This arm links a drive wheel and a castor on one side of a 780 kg vehicle, and rocks ±3° on a pivot between them.

Datum: pivot axis, x rearwards, y up, in the arm's middle plane.
- Pivot hub: 50 mm spigot, with a shoulder that bears on the arm's outer face.
- Gearbox plate: top face y = 50, x = -180 to -80.
- Castor plate: top face y = 28, 105 long about x = 207.
- Rubber pad: top y = -50, x = ±44, to be met at 2.5°.
- Steel stop block: top y = -34, x = 92 to 104, to be met at 3° with the wheel up.
- A tray lies above at y = 125.

The wheel touches the ground at x = -130, y = -112, 74 outboard. There it takes 1.95 kN upwards and ±0.8 kN along x. The castor takes up to 1.2 kN. 300 a year.

All the interfaces lie in one plane, so the arm is a single profile, laser-cut from 20 mm S235. Hub and plates are welded to it.

The neck behind the gearbox plate, at x = -72, is the critical section because the wheel hangs 74 outboard. It is 65 high. In a reverse stop it sees (1,950 x 58 + 800 x 194) / 14,080 + 800 x 74 / 4,330 = 33 N/mm². The twist of 1,950 N x 74 mm adds about 20 in shear, which makes 48 combined, a fifth of yield. Its inside corner has a 12 mm radius, since this load repeats.

The heel is a flat 84 long and 48.2 below the pivot. Its corner reaches 50.0 at 2.5°, where it meets the rubber. A second flat is cut 3° off level, so it lands square on the steel block.

At full tilt the top stays about 7 under the tray. The hub's hole is 50.3, which leaves play for the weld jig.

CAD program (FreeCAD, mm):

```python
"""Rocker arm. In its own plane: x rearwards from the pivot, y up."""

import FreeCAD as App
import Part
from FreeCAD import Vector

FLOOR_Z = 30
PLATE = 8
FLOOR_TOP = FLOOR_Z + PLATE
ARM_T = 20
PIVOT_Y = 130
PIVOT_Z = 112
ROCK = 3
NECK_Y, NECK_H, NECK_R, ARM_NOSE_H = 58, 65, 12, 40  # the arm's neck, behind the drive plate's weld, takes the wheel's load and pull; its inside corner is round
REAR_CASTOR_Y = 337
CASTOR_H = 130
PAD_T = 10
GEARBOX_TOP = 150
DRIVE_PLATE_T = 12
HEEL_L = 42
ARM_HEEL_DROP = 48.2
STOP_BLOCK_Y, STOP_BLOCK = 228, (55, 12, 40)  # hard stop, wheel up: the arm lands on a block
HUB_D = 50
HUB_PLAY = 0.3


def rocked(y, z, angle):
    """Where a point of a rocker lies, from its pivot, when the wheel has gone down by an angle."""
    return tuple(App.Rotation(Vector(0, 0, 1), angle).multVec(Vector(y, z, 0)))[:2]


SIDES = (1, -1)

drive, pad, castor = GEARBOX_TOP + DRIVE_PLATE_T - PIVOT_Z, CASTOR_H + PAD_T - PIVOT_Z, REAR_CASTOR_Y - PIVOT_Y
landing = [rocked(STOP_BLOCK_Y - s * STOP_BLOCK[1] - PIVOT_Y, FLOOR_TOP + STOP_BLOCK[2] - PIVOT_Z, ROCK) for s in SIDES]  # lies flat on the stop block
outline = [(-HEEL_L, -ARM_HEEL_DROP), (HEEL_L, -ARM_HEEL_DROP), *landing, (castor - 58, pad), (castor + 42, pad), (castor + 42, pad + 14), (castor - 58, pad + 34), (NECK_Y - PIVOT_Y, drive + NECK_H),
           (-PIVOT_Y - 42, drive + ARM_NOSE_H), (-PIVOT_Y - 42, drive), (NECK_Y - PIVOT_Y, drive), (-HEEL_L, 10)]
points = [Vector(x, y, -ARM_T / 2) for x, y in outline]
arm = Part.Face(Part.makePolygon(points + points[:1])).extrude(Vector(0, 0, ARM_T))

# the upright edges are the ones centred on z = 0
top = [e for e in arm.Edges if abs(e.CenterOfMass.z) < 0.01 and e.CenterOfMass.y > drive + 5 and -PIVOT_Y < e.CenterOfMass.x < castor]
arm = arm.makeFillet(20, top)
neck = [e for e in arm.Edges if e.CenterOfMass.distanceToPoint(Vector(NECK_Y - PIVOT_Y, drive, 0)) < 0.01]
arm = arm.makeFillet(NECK_R, neck)
arm = arm.cut(Part.makeCylinder((HUB_D + HUB_PLAY) / 2, ARM_T + 2, Vector(0, 0, -ARM_T / 2 - 1)))

result = arm
Part.show(result)
```
